This piece holds down the plastic seat of a high-purity gas regulator and lets the gas out through its middle. Take the shoulder in the 316L body as zero.

The seat is 15 mm across with an 8 mm bore, lies in a 15.05 mm pocket and stands 0.08 mm proud. The piece must press it flush and then stop on the shoulder. The body has an M18×1 thread from 1.85 to 6.58 mm, where a wide chamber begins. A 4 mm poppet nose passes through the centre. A diaphragm lies at 11.58 mm and comes down by 0.6 mm.

Gas pushes up on the seat with at most 370 N. The thread runs dry in the gas, oxygen included, and the space behind it must be open to purging. We need 1,200 a year, and seats are renewed in service.

The shoulder sets the seat's squeeze, so this piece only has to screw home. A 16.4 mm nose, 2.5 mm long, clears the thread's relief and lands on the shoulder outside the pocket.

It is turned from 316L like the body. Two such threads would gall when dry, so it is silver plated. The 9 mm bore is wider than the seat's 8 mm and doesn't throttle the gas.

A 14 mm hexagon stands 3 mm above the thread and takes a socket from the chamber. The whole piece is 9.58 mm high, which leaves 1.4 mm under the diaphragm at its lowest. Two 1.5 mm cross holes through the nose open the relief to the stream, so purge gas reaches behind the thread.

The part in build123d (millimetres):

```python
"""Seat retainer."""

from math import cos, radians, sin
from build123d import *

FLOOR_Z = 20
SEAT_THICK = 2.5
LEDGE_Z = 11
SEAT_SQUEEZE = 0.08  # 3%, within the seat's spring, with the retainer home on its shoulder
RETAINER = 18
RETAINER_BORE = 9
RETAINER_AF = 14
RETAINER_HEX = 3
RETAINER_NOSE, RETAINER_NOSE_LONG, PURGE_HOLE = 16.4, 2.5, 1.5
RETAINER_Z = LEDGE_Z + SEAT_THICK - SEAT_SQUEEZE


def rod(d, z0, z1, mode=Mode.ADD):
    with Locations((0, 0, (z0 + z1) / 2)):
        Cylinder(d / 2, abs(z1 - z0), mode=mode)


def bore(d, z0, z1):
    rod(d, z0, z1, Mode.SUBTRACT)


def radial(angle, z):
    """The plane whose z points away from the axis at that angle and height."""
    return Plane((0, 0, z), (0, 0, 1), (cos(radians(angle)), sin(radians(angle)), 0))


def cross_hole(d, angle, z, r0, r1):
    with Locations(radial(angle, z).offset((r0 + r1) / 2)):
        Cylinder(d / 2, r1 - r0, mode=Mode.SUBTRACT)


def rounds(piece, *circles):
    """The round edges on the axis that are given as (diameter, height)."""
    edges = piece.edges().filter_by(GeomType.CIRCLE)
    return [e for e in edges for d, z in circles if abs(2 * e.radius - d) < 1e-3 and (e.arc_center - (0, 0, z)).length < 1e-3]


def bevel(piece, size, *circles):
    chamfer(rounds(piece, *circles), size)


def hexagon(af, z0, z1, ends=(1, 1), slope=0.58):
    """A hexagon with its corners turned off at the chosen ends."""
    corner, r = af / cos(radians(30)) / 2, af / 2 - 0.2
    run = [(corner + 0.1 - r) * slope * end for end in ends]
    with BuildPart() as nut:
        with BuildSketch(Plane.XY.offset(z0)):
            RegularPolygon(corner, 6)
        extrude(amount=z1 - z0)
        with BuildSketch(Plane.XZ):
            Polygon((0, z0), (r, z0), (corner + 0.1, z0 + run[0]), (corner + 0.1, z1 - run[1]), (r, z1), (0, z1), align=None)
        revolve(mode=Mode.INTERSECT)
    return nut.part


long = FLOOR_Z - RETAINER_Z
with BuildPart() as retainer:
    rod(RETAINER_NOSE, 0, RETAINER_NOSE_LONG)
    rod(RETAINER, RETAINER_NOSE_LONG, long)
    bevel(retainer, 0.6, (RETAINER, RETAINER_NOSE_LONG), (RETAINER, long))
    add(hexagon(RETAINER_AF, long, long + RETAINER_HEX, (0, 1)))
    bore(RETAINER_BORE, 0, long + RETAINER_HEX)
    for angle in (0, 180):  # they open the thread's relief to the stream
        cross_hole(PURGE_HOLE, angle, PURGE_HOLE, 0, RETAINER)

result = retainer.part
```
